This is the fixed half of a sample injection valve on an instrument's side: 1 MPa working, 1.5 MPa proof, with buffers, acid, lye and bleach. 600 a year.

Datum: valve axis and panel face, z outward, angles from the horizontal.

- Rotor: 23.9 mm rim from z 2.5 to 5.9, with a 22 x 1 mm O-ring at z 4.2 that turns with it and seals in the head; 19 mm nose, pressed with 590 N on a face at z 9.5. Its channels meet six holes on a 14 mm circle, at -90° and every 60°, and a seventh 4.4 mm below the axis.
- Tubing: seven 10-32 coned ports for 1.6 mm capillary, which stops 11 mm deep.
- Drive housing: a 23.95 mm spigot up to z 2, M3 threads at radius 17.5 (0°, ±120°), a 3 mm dowel at radius 17 (180°) standing out 3.5.
- Two screw heads, 5.7 mm across and 1.7 high, at radius 16.5, ±60°.

Weeping liquid must leave downward. The head comes off from outside.

Bleach rules out acetal, so I turn the head from PPSU bar, drill the ports on a mill and finish the seal face last, after all drilling.

The tubing sets the size. From the 7 mm port radius, 3 mm of passage and 11 mm of port give a radius of 21, so the head is 42 mm across. Six ports enter radially at z 14. Each runs on as a 1.2 mm passage and meets a 1.4 mm hole down to the seal face. The seventh enters the end face; with a thickness of 26 mm its capillary stops at z 15.

A 24 mm bore takes both the spigot and the rotor. The rotor's O-ring slides in it, so I turn its wall smooth. A 3.5 mm drain leaves its lowest point just under the seal face.

Three 3.4 mm screw holes lie midway between ports, with over 4 mm of wall to the port threads. Shallow pockets clear the two screw heads, and a 3.05 mm hole takes the dowel.

The model, in OpenSCAD:

```openscad
// Injection head.

$fn = 96;
eps = 0.01;

DRILL_POINT = 0.3;  // height of the point in diameters
M3_CLEAR = 3.4;

// 10-32 UNF coned port for 1/16 inch capillary
PORT_D = 4.83;
PORT_PITCH = 0.794;
PORT_DRILL = round((PORT_D - PORT_PITCH) * 20) / 20;
PORT_THREAD = 5.4;  // depth of the thread
TUBE_STOP = 11;     // depth of the coned port
TUBE_POCKET = 1.65;
CONE_ANGLE = 40;
CONE_TOP = 6.7;
CONE_TIP = 2;  // the cone ends at its cutter's diameter, just short of the tube's pocket

VALVE_D = 42;
VALVE_HEAD_T = 26;
VALVE_PORT_Z = 14;
SEAL_FACE = 9.5;
VALVE_PILOT = 24;
EDGE = 0.6;
PORT_CIRCLE = 14;
INJECTION_SCREWS = [0, 120, -120];  // between the ports
HOUSING_SCREWS = [60, -60];
VALVE_DOWEL = [-17, 0];
INJECTION_ANGLES = [
    -90,  // pump
    -30,  // column
    30,   // loop out
    90,   // syringe
    150,  // waste
    210   // loop in
];
BYPASS_R = 4.4;
BYPASS_D = 1.3;
INJECTION_GROOVE = 1.5;
VALVE_DRAIN = 3.5;

// How deep in a coned port the seat has this diameter.
function cone_depth(d) = CONE_TOP + (PORT_DRILL - d) / 2 / tan(CONE_ANGLE / 2);

// A drilled hole that runs up from its mouth at the origin.
module drilling(d, depth, flat = false) {
    rotate_extrude()
        polygon([
            [0, -eps],
            [d / 2, -eps],
            [d / 2, depth],
            [0, depth + (flat ? 0 : DRILL_POINT * d)]
        ]);
}

// A coned port, with a passage that runs on from its bottom and leaves its seat whole.
module port(passage_d, length) {
    seat = cone_depth(CONE_TIP);
    rotate_extrude()
        polygon([
            [0, -eps],
            [PORT_D / 2, -eps],
            [PORT_D / 2, PORT_THREAD],
            [PORT_DRILL / 2, PORT_THREAD],
            [PORT_DRILL / 2, CONE_TOP],
            [CONE_TIP / 2, seat],
            [TUBE_POCKET / 2, seat],
            [TUBE_POCKET / 2, TUBE_STOP],
            [0, TUBE_STOP]
        ]);
    translate([0, 0, TUBE_STOP])
        drilling(passage_d, length);
}

// Places a hole so that it runs from the outside toward the axis.
module radial(angle, z) {
    rotate([0, 0, angle])
        translate([VALVE_D / 2, 0, z])
            rotate([0, -90, 0])
                children();
}

// Places a hole so that it runs down from the end face.
module from_top(r, angle) {
    rotate([0, 0, angle])
        translate([r, 0, VALVE_HEAD_T])
            rotate([180, 0, 0])
                children();
}

module body() {
    rotate_extrude()
        polygon([
            [VALVE_D / 2 - EDGE, 0],
            [VALVE_D / 2, EDGE],
            [VALVE_D / 2, VALVE_HEAD_T - EDGE],
            [VALVE_D / 2 - EDGE, VALVE_HEAD_T],
            [0, VALVE_HEAD_T],
            [0, SEAL_FACE],
            [VALVE_PILOT / 2, SEAL_FACE],
            [VALVE_PILOT / 2, EDGE],
            [VALVE_PILOT / 2 + EDGE, 0]
        ]);
}

// Each radial port turns down to the seal face on the port circle; the port in the end face runs straight through. A leak drains downward.
difference() {
    body();

    for (a = INJECTION_ANGLES) {
        radial(a, VALVE_PORT_Z)
            port(INJECTION_GROOVE - 0.3, (VALVE_D - PORT_CIRCLE) / 2 - TUBE_STOP);
        rotate([0, 0, a])
            translate([PORT_CIRCLE / 2, 0, 0])
                drilling(INJECTION_GROOVE - 0.1, VALVE_PORT_Z + 0.3);
    }

    from_top(BYPASS_R, INJECTION_ANGLES[0])
        port(BYPASS_D, VALVE_HEAD_T - TUBE_STOP - SEAL_FACE + 0.5);

    for (a = HOUSING_SCREWS)
        rotate([0, 0, a])
            translate([16.5, 0, 0])
                drilling(6.2, 2, flat = true);

    translate(VALVE_DOWEL)
        drilling(3.05, 4.2);

    for (a = INJECTION_SCREWS)
        from_top(17.5, a)
            drilling(M3_CLEAR, VALVE_HEAD_T);

    radial(-90, SEAL_FACE - VALVE_DRAIN / 2 - 0.1)
        drilling(VALVE_DRAIN, (VALVE_D - VALVE_PILOT) / 2 + 0.3);
}
```
